Behind the face of a small underwater camera sit a round lens window and, around it, a ring-shaped light window. One part has to hold both in from behind and carry the lamp board. 60 a year.

Zero is the lamp board's front face, forward is positive. The board is a ring, 20 to 51 mm across, with LEDs in two arcs of 21 mm radius, 124 degrees long, centred left and right. The camera's bezel has a 52 mm bore. In its middle a 33 mm hub ends at 1.9, with solid metal between 25.5 and 33 mm across. Inside that lies the 24 mm lens window, back face at 2.0, with an O-ring round its rim. The light window's back face is at 2.9, from 33.2 to 51.8 across.

At 10 m depth, water pushes both windows back with about 170 N together. Lamp light must not reach the lens directly.

The two windows end at different depths, so the ring is stepped: 1.9 mm thick in the middle, where it meets the hub, and 2.9 outside, where it backs the light window. It closes the lens window's O-ring groove at the same time.

The 19 mm bore leaves a 2.5 mm ledge behind the lens window's edge. Three countersunk M2 screws on a 29.4 mm circle go into the hub's solid metal; 170 N is under 60 N each. Their heads are sunk, so the lamp board lies flat on the back.

Two arc slots, 5.4 mm wide, let the LEDs shine forward. The land between slots and bore screens the lens, and the black anodising takes up stray light. In the bridges above and below, two tapped holes hold the board.

It is turned from 6061-T6 bar, with slots and holes milled.

CAD program (build123d, mm):

```python
"""Retainer. Holds both windows, and carries the lamp board, whose LEDs stand in its slots.

z runs forward and y up; the lamp board's front face, zero in the brief, lies at z = 21.5 here.
"""

import math
from build123d import *

CLEAR = {2: 2.2, 2.5: 2.7, 3: 3.4, 4: 4.5, 5: 5.5, 6: 6.6}  # clearance holes
SINK = 2.24  # ISO 10642 head, in diameters
LEAD_SMALL = 0.3
ARC_R = 21
ARC_SPAN = 124
ARC_SLOT_W = 5.4
POD_SPIGOT_D = 52
WINDOW_Z = 23.4
BEZEL_HUB_D, LIGHT_RING_Z, LIGHT_RING_PLAY = 33, 24.4, 0.2  # the light window is one ring behind the face, on two O-rings
RETAINER_Z, RETAINER_BORE, RETAINER_PCD = 21.5, 19, 29.4
LAMP_SCREW_R = 20.5
DOWN = (Align.CENTER, Align.CENTER, Align.MAX)
FLIP = Rot(180, 0, 0)


def polar(radius, angle):
    return radius * math.cos(math.radians(angle)), radius * math.sin(math.radians(angle))


def outline(*corners):
    """A polygon through (x, y); a third number rounds that corner."""
    with BuildSketch() as sketch:
        with BuildLine():
            Polyline(*[corner[:2] for corner in corners], close=True)
        make_face()
        for x, y, radius in [corner for corner in corners if len(corner) > 2]:
            fillet(sketch.vertices().sort_by_distance((x, y, 0))[0], radius)
    return sketch.sketch


def half_section(*corners):
    """Half the section of a turned piece through (diameter, z); a third number chamfers that corner."""
    places, points = [Vector(corner[0] / 2, corner[1]) for corner in corners], []
    for k, (corner, place) in enumerate(zip(corners, places)):
        beside = (places[k - 1], places[(k + 1) % len(places)])
        points += [place + (other - place).normalized() * corner[2] for other in beside] if len(corner) > 2 else [place]
    return Plane.XZ * outline(*[(point.X, point.Y) for point in points])


def drilled(d, depth):
    Cylinder(d / 2, depth, align=DOWN, mode=Mode.SUBTRACT)


def coned(d, hole):
    """A 90 degree countersink or lead-in of diameter d on a hole."""
    Cone(hole / 2, d / 2, (d - hole) / 2, align=DOWN, mode=Mode.SUBTRACT)


def countersunk(size, depth):
    drilled(CLEAR[size], depth)
    coned(SINK * size, CLEAR[size])


RETAINER_SCREWS = [polar(RETAINER_PCD / 2, 90 + 120 * k) for k in range(3)]
LAMP_SCREWS = [(0, -LAMP_SCREW_R), (0, LAMP_SCREW_R)]


def light_arcs(width):
    with BuildSketch() as sketch, PolarLocations(0, 2):
        SlotArc(Edge.make_circle(ARC_R, start_angle=-ARC_SPAN / 2, end_angle=ARC_SPAN / 2), width)
    return sketch.sketch


step, outside = BEZEL_HUB_D + LIGHT_RING_PLAY, POD_SPIGOT_D - LIGHT_RING_PLAY
with BuildPart() as ring:
    revolve(half_section((RETAINER_BORE, RETAINER_Z), (outside, RETAINER_Z), (outside, LIGHT_RING_Z, LEAD_SMALL), (step, LIGHT_RING_Z), (step, WINDOW_Z), (RETAINER_BORE, WINDOW_Z)), Axis.Z)
    extrude(Pos(Z=RETAINER_Z) * light_arcs(ARC_SLOT_W), LIGHT_RING_Z - RETAINER_Z, dir=(0, 0, 1), mode=Mode.SUBTRACT)
    with Locations(Pos(Z=RETAINER_Z) * FLIP):
        with Locations(*[(x, -y) for x, y in RETAINER_SCREWS]):
            countersunk(2, WINDOW_Z - RETAINER_Z)
        with Locations(*LAMP_SCREWS):
            drilled(2, LIGHT_RING_Z - RETAINER_Z)

result = ring.part
```
